- Guides a sliding steel fork member sideways inside its housing.
- Sits on the inner face of a 15.9 mm steel side plate. The member's flank is 2.87 mm away when centred.
- Datum: the part's centre. The plate's top edge is 30 mm above it, and a 70 mm port has its middle 72 mm below and 12 mm to one side.
- The flank slides past at 167 mm/s for 965 mm, lightly greased.
- Load: small in normal work. About 9 kN for a moment, if the loaded machine runs into its end buffers.
- 48 a year, replaceable.

A roller won't fit into 2.87 mm, so this is a sliding pad. Acetal runs on greased steel without scoring it, and it is the cheap part to replace.

The head is 2.67 mm thick, which leaves 0.2 mm of play to the flank. Its diameter of 29.6 mm stays well inside the plate's edge and clear of the port. After a 1 mm bevel, which lets the member slide on without catching, about 600 mm² bears. The buffer stop then presses with 15 MPa, which acetal stands for a moment.

Nothing may stick out of the running face, so there is no screw. A shank of 12.09 mm, 7.5 long, is pressed into a reamed 12 mm hole that ends inside the plate.

The pad is turned from rod, shank first. Facing the head last sets its height, the one size that matters.

The part in OpenSCAD (millimetres):

```openscad
// Side pad.

$fn = 96;

PLATE_16 = 15.88;
FORK_W = 170;
FORK_IN = FORK_W / 2 - PLATE_16;
FIRST_W = 132.5;
// guide pads
PAD_PLAY = 0.2;
PAD_SHANK_D = 12;
PAD_SHANK_L = 7.5;

d = 29.6;
head = FORK_IN - FIRST_W / 2 - PAD_PLAY;

module pad_profile(d, head) {
    shank = PAD_SHANK_D / 2 + 0.045;
    polygon([
        [0, -PAD_SHANK_L],
        [shank - 0.5, -PAD_SHANK_L],
        [shank, 0.5 - PAD_SHANK_L],
        [shank, 0],
        [d / 2, 0],
        [d / 2, head - 1],
        [d / 2 - 1, head],
        [0, head]
    ]);
}

// A guide pad; its shank is pressed into a reamed hole. Its axis is Z: the head
// seats on the plate at z = 0, and its running face looks toward +Z.
module pad(d, head) {
    rotate_extrude() pad_profile(d, head);
}

pad(d, head);
```
